We need a belt tensioner that holds the idler at the end of a linear axis. One design must serve all three axes, so 900 a year.

Take the idler's axis as x 0, with x toward the belt, y across and z up from the housing floor. The idler turns on a 5 mm pin, 22 long. Its inner rings are 16 mm long, its flanges 18 mm across, and the belt's middle is at z 12. The end wall is at x -38. An M4 screw through it, at y 0, z 15, pulls the tensioner and reaches to x -13. The floor has two M4 threads at x -27.5, y ±5.5. Allow 2 mm of adjustment each way. At the end of its travel the carriage passes over the idler, with its underside at z 23.5. On two axes a home sensor, 15.5 mm high, stands beside the tensioner, from y -10.5 outward.

On one axis a rubber buffer, 15 mm in diameter, stands out from the end wall to x -13, centred on y -15, z 26. It swells about 0.8 mm a side in a crash. Each belt strand can pull 188 N.

The belt pulls with up to 376 N, so I hold the pin at both ends in a fork, 188 N to each cheek. It is milled from 6061 plate, and the pin's hole is reamed before the fork is opened, which keeps both cheeks in line.

The cheeks are 4 and 2.8 mm thick with 16.2 mm between them. The upper one is thinner because the carriage passes 0.5 mm above it; the 20 mm width leaves 0.5 mm to the home sensor. The fork's root is at x -10, 1 mm clear of the flanges. Behind it, 10 mm of solid metal takes the M4 tension thread. A 4 mm tail has two slots that give the 2 mm each way.

A plain 20 x 23 mm fork would run into the buffer. I cut a notch 4 wide and 5 deep in one upper edge, which leaves 1.9 mm, more than the buffer swells. It runs out before the pin, so the cheek is full width there. At the notched root, 16 x 2.8 mm, tension and bending come to about 7 MPa.

CAD program (CadQuery, mm):

```python
"""Tensioner. A fork round the idler, with a slotted tail. The tension screw draws on its back."""

import cadquery as cq

BOTH = (-1, 1)
CLEARANCE = {3: 3.4, 4: 4.5, 5: 5.5, 6: 6.6, 8: 9}
LEAD_IN = 0.4
IDLER_L = 16
AXLE_TIGHT = 4.98
TENSIONER_W, TENSIONER_T, TENSIONER_L, TENSIONER_SCREW, TENSIONER_SLOT = 20, 4, 35, (-27.5, 5.5), 4
FORK_BACK, FORK_ROOT, FORK_TIP, FORK_GAP = -20, -10, 6, IDLER_L + 0.2  # the fork carries both ends of the idler's pin
TENSIONER_H, TENSION_W = 23, 15  # height of the fork, and of the tension screw's axis
FORK_NOTCH_W, FORK_NOTCH_H, FORK_NOTCH_R = 4, 5, 9  # the fork clears the rubber buffer over its whole take-up

half = TENSIONER_W / 2
tensioner = (
    cq.Workplane("XZ")
    .polyline([
        (-TENSIONER_L, 0),
        (FORK_TIP, 0),
        (FORK_TIP, TENSIONER_T),
        (FORK_ROOT, TENSIONER_T),
        (FORK_ROOT, TENSIONER_T + FORK_GAP),
        (FORK_TIP, TENSIONER_T + FORK_GAP),
        (FORK_TIP, TENSIONER_H),
        (FORK_BACK, TENSIONER_H),
        (FORK_BACK, TENSIONER_T),
        (-TENSIONER_L, TENSIONER_T),
    ])
    .close()
    .extrude(half, both=True)
    .faces(">Z")
    .workplane(origin=(0, 0, TENSIONER_H))
    .cskHole(AXLE_TIGHT, AXLE_TIGHT + 2 * LEAD_IN, 90)
)

tension_hole = (
    cq.Workplane("YZ", origin=(FORK_BACK, 0, TENSION_W))
    .circle(4 / 2)
    .extrude(FORK_ROOT - FORK_BACK)
)

# notch for the buffer: full width along the back, running out in the cheek
notch = (
    cq.Workplane("XY", origin=(0, 0, TENSIONER_H))
    .center((FORK_BACK + FORK_ROOT) / 2, FORK_NOTCH_W - half - FORK_NOTCH_R)
    .slot2D(FORK_ROOT - FORK_BACK + 2 * FORK_NOTCH_R, 2 * FORK_NOTCH_R)
    .extrude(-FORK_NOTCH_H)
)

screw_slots = (
    cq.Workplane("XY")
    .pushPoints([(TENSIONER_SCREW[0], s * TENSIONER_SCREW[1]) for s in BOTH])
    .slot2D(TENSIONER_SLOT + CLEARANCE[4], CLEARANCE[4])
    .extrude(TENSIONER_T)
)

result = tensioner.cut(tension_hole).cut(notch).cut(screw_slots)
```
